Design the power button for a small drone. It fills a keyhole in the painted roof and works a switch on the circuit board below. Datum: craft's centre line, y toward the tail, z up from the ground.

- Roof: 1.3 mm thick, top at z 58.2 above the button's centre, rising 0.11 mm per mm toward the tail.
- Keyhole: 10 mm round at y -27.5, with a neck 5.2 mm wide running aft to y -20.5.
- Fixing point: a 3.2 mm boss under the roof at y -12, its end at z 54.5, with a 1.1 mm pilot for a 1.4 mm screw.
- Switch: top at z 44.6, below the button's centre. It closes after 0.15 mm and needs about 1.5 N.

It must look like part of the roof, return by itself and not rattle. We need 60,000 a year.

A separate cap and return spring would be two pieces that can rattle, so one ABS moulding does both jobs and takes the roof's paint. The 8.8 mm cap follows the roof's slope, with a 0.6 mm gap between its round edge and the roof.

Behind the cap, a riser drops to a flat tab 1.7 mm thick and about 4 mm wide, screwed to the boss. Some 7 mm of the tab is free to bend. With the finger 14 mm from the boss's edge, its stiffness is near 5 N/mm.

A 2 mm plunger hangs from the cap to z 44.9, which leaves 0.3 mm over the switch, so the button does not hold it down at rest. The switch closes after 0.45 mm, which takes about 2.2 N to bend the tab and 1.5 N for the switch: a little under 4 N, firm enough against a chance touch. The clearance hole for the screw is 1.7 mm.

CAD program (CadQuery, mm):

```python
"""Power button. A cap flush with the roof."""

import math
import cadquery as cq

WALL = 1.2
RIB_DRAFT = 0.8
CANOPY = [
    (-92, 45.2, 14, 45, 22, 45.2, 45.2, 4, 26.5),
    (-86, 46.5, 14, 46.2, 22, 46.9, 47, 4.5, 28),
    (-80, 47.7, 14.5, 47.3, 22, 49.8, 50, 6, 29.8),
    (-74, 49.3, 15, 48.9, 22, 54.2, 53.4, 9, 31.6),
    (-68, 51, 15.5, 50.5, 22, 57.4, 55.9, 11, 33.2),
    (-58, 53.4, 16, 52.7, 22.5, 59.6, 57.8, 12, 35.2),
    (-48, 55.4, 16.5, 54.6, 23, 60.1, 58.5, 12, 36.4),
    (-41, 56.5, 17, 55.5, 23, 60.1, 58.6, 11, 36),
    (-32, 57.7, 16.5, 56.5, 21.5, 59.4, 58.2, 9, 31.5),
    (-24, 58.6, 15.5, 57.4, 19.5, 57.8, 56.8, 6, 25.4),
    (-18, 59.1, 14.5, 57.9, 18.5, 57, 55.9, 5, 23.2),
    (-4, 60, 14, 59, 18, 58, 56.7, 5, 23.2),
    (15, 59.5, 14, 58.5, 18, 57.6, 56.3, 5, 23.2),
    (33, 57.3, 14, 56.4, 18, 55.6, 54.4, 5, 23.2),
    (45, 54.6, 14, 54, 18, 53.4, 52.4, 5, 23.2),
    (55, 51, 14, 50.6, 18, 50.1, 49.2, 5, 23.2),
]
BUTTON_Y = -27.5
BUTTON_D = 8.8
BUTTON_NECK = 4
BUTTON_ROOT = -20.5
PLUNGER_D, BUTTON_SCREW, BUTTON_TAB_Z, BUTTON_TAB_T = 2, (0, -12), 54.5, 1.7
SWITCH_HEIGHT = 1.6
BUTTON_GAP = 0.3
SMALL_CLEAR = 1.7
BOARD_T = 1
BOARD_Z = 42


def slope(angle):
    return math.tan(math.radians(angle))


def row_at(rows, at):
    """The row at a station, on smooth curves that never overshoot the given rows."""
    rates = [[(v - u) / (b[0] - a[0]) for u, v in zip(a, b)] for a, b in zip(rows, rows[1:])]
    slopes = [rates[0], *([2 * p * q / (p + q) if p * q > 0 else 0 for p, q in zip(a, b)] for a, b in zip(rates, rates[1:])), rates[-1]]
    k = min(max(sum(row[0] <= at for row in rows) - 1, 0), len(rows) - 2)
    h = rows[k + 1][0] - rows[k][0]
    t = (at - rows[k][0]) / h
    return [(1 + 2 * t) * (1 - t) ** 2 * a + t * (1 - t) ** 2 * h * p + t * t * (3 - 2 * t) * b + t * t * (t - 1) * h * q
            for a, b, p, q in zip(rows[k], rows[k + 1], slopes[k], slopes[k + 1])][1:]


def block(x0, x1, y0, y1, root, tip, draft=RIB_DRAFT):
    """A rectangle drawn up along z, narrowing from root to tip. It has its true size at the tip."""
    grow = 2 * (tip - root) * slope(draft)
    return (
        cq.Workplane("XY", origin=((x0 + x1) / 2, (y0 + y1) / 2, root))
        .rect(x1 - x0 + grow, y1 - y0 + grow)
        .workplane(offset=tip - root)
        .rect(x1 - x0, y1 - y0)
        .loft(ruled=True)
    )


def roof_z(y):
    """The height of the roof's tangent at the power button."""
    here, next_to = (row_at(CANOPY, BUTTON_Y + step)[0] for step in (0, 1))
    return here + (next_to - here) * (y - BUTTON_Y)


front, back, (_, y) = BUTTON_Y - BUTTON_D, BUTTON_ROOT - 0.2, BUTTON_SCREW
side_view = [(front, roof_z(front) - WALL), (back - 1.5, roof_z(back - 1.5) - WALL), (back - WALL, BUTTON_TAB_Z - BUTTON_TAB_T), (y + 3, BUTTON_TAB_Z - BUTTON_TAB_T),
             (y + 3, BUTTON_TAB_Z), (back + 0.1, BUTTON_TAB_Z), (back, roof_z(back)), (front, roof_z(front))]
profile = cq.Workplane("YZ").polyline(side_view).close().extrude(BUTTON_D, both=True)

plunger_root = roof_z(BUTTON_Y) - WALL / 2
plunger_tip = BOARD_Z + BOARD_T + SWITCH_HEIGHT + BUTTON_GAP
plunger_height = plunger_root - plunger_tip
plunger = cq.Solid.makeCone(
    PLUNGER_D / 2,
    PLUNGER_D / 2 + plunger_height * slope(RIB_DRAFT),
    plunger_height,
    cq.Vector(0, BUTTON_Y, plunger_tip),
    cq.Vector(0, 0, 1),
)

screw_hole = (
    cq.Workplane("XY", origin=(*BUTTON_SCREW, BUTTON_TAB_Z))
    .circle(SMALL_CLEAR / 2)
    .extrude(-BUTTON_TAB_T)
)

result = (
    cq.Workplane("XY", origin=(0, BUTTON_Y, BUTTON_TAB_Z + 1))
    .circle(BUTTON_D / 2)
    .extrude(60 - BUTTON_TAB_Z - 1)
    .union(block(-BUTTON_NECK / 2, BUTTON_NECK / 2, BUTTON_Y, y + 2.5, BUTTON_TAB_Z - 2, 60))
    .intersect(profile)
    .union(cq.Workplane(obj=plunger))
    .cut(screw_hole)
)
```
